In a magnetic stirrer, a flat motor hangs under the housing's top and spins two magnets just below it. Your part holds that motor; we build 2,000 a year.

x is from the middle, y from the stirrer's front, z from the motor's mounting face.
- Four posts end at z 0, at x ±33 and y 28 and 66. Their M3 studs go on up into bosses of the housing, which clamp whatever lies between.
- Motor: axis at (0, 56), can 24.4 mm, below z 0. Its boss is 6 mm across and 1.2 high, with M2 threads at (±8.5, 56), 5 mm deep, for 4 mm screws.
- The rotor's hub, 7 mm across, starts at z 3.
- Housing walls: x ±41, rear corners of 36 mm radius about (±5, 56).

Motor and rotor weigh about 50 g; allow 5 N of magnet pull. The magnets clear the top by only 1 mm. Dry inside.

Posts and motor share one plane, so a flat plate is enough. It is laser-cut from 1.5 mm aluminium 5052, which needs no coating in a dry housing.

The plate must stay well under the hub at 3 mm. At 1.5 mm the motor's boss ends inside the plate, the hub clears it by 1.5 mm, and the 4 mm screws still reach 2.5 mm into the motor.

Stiffness matters because the magnets run 1 mm under the top. Even a strip only 20 mm wide, 66 mm between posts, gives 5 × 66³ / (48 × 70,000 × 5.6) = 0.08 mm under 5 N.

The outline is 76 × 48 mm, 5 mm beyond the post holes, with corners rounded about them. That keeps it clear of the housing's rounded rear. A 6.1 mm hole centres the motor by its boss. The four post holes are 3.4 mm, and the two motor holes 2.2 mm.

The model, in build123d:

```python
"""Motor plate."""

import math
from build123d import *

DRAFT = 0.6  # degrees, on deep walls
CLEAR_M3 = 3.4
STIR_Y = 56
STIRRER_POSTS = [(x, y) for x in (-33, 33) for y in (28, 66)]
MOTOR_PLATE_T = 1.5
UP = (Align.CENTER, Align.CENTER, Align.MIN)
CUT = Mode.SUBTRACT


def tan(degrees):
    return math.tan(math.radians(degrees))


def polygon(points, plane=Plane.XY, r=0):
    area = sum(a[0] * b[1] - a[1] * b[0] for a, b in zip(points, points[1:] + points[:1]))
    with BuildSketch(plane) as sketch:
        Polygon(*(points if area > 0 else points[::-1]), align=None)
        if r:
            fillet(sketch.vertices(), r)
    return sketch.sketch


def rectangle(x0, x1, y0, y1, z=0, r=0):
    return polygon([(x0, y0), (x1, y0), (x1, y1), (x0, y1)], Plane.XY.offset(z), r)


def pegs(points, d, z0, z1, draft=DRAFT, mode=Mode.ADD):
    """Round bosses or cored holes, d across at z0 and narrowing toward z1."""
    end = d - 2 * abs(z1 - z0) * tan(draft)
    with Locations(*[(x, y, min(z0, z1)) for x, y in points]):
        if draft:
            Cone(*((d / 2, end / 2) if z1 > z0 else (end / 2, d / 2)), abs(z1 - z0), align=UP, mode=mode)
        else:
            Cylinder(d / 2, abs(z1 - z0), align=UP, mode=mode)


def holes(points, d, z0, z1):
    pegs(points, d, z0, z1, 0, CUT)


STIR_MOTOR_SCREWS = [(s * 8.5, STIR_Y) for s in (-1, 1)]

(x0, y0), (x1, y1) = STIRRER_POSTS[0], STIRRER_POSTS[-1]
with BuildPart() as plate:
    extrude(rectangle(x0 - 5, x1 + 5, y0 - 5, y1 + 5, r=5), MOTOR_PLATE_T)
    holes(STIRRER_POSTS, CLEAR_M3, 0, MOTOR_PLATE_T)
    holes(STIR_MOTOR_SCREWS, 2.2, 0, MOTOR_PLATE_T)
    holes([(0, STIR_Y)], 6.1, 0, MOTOR_PLATE_T)

result = plate.part
```
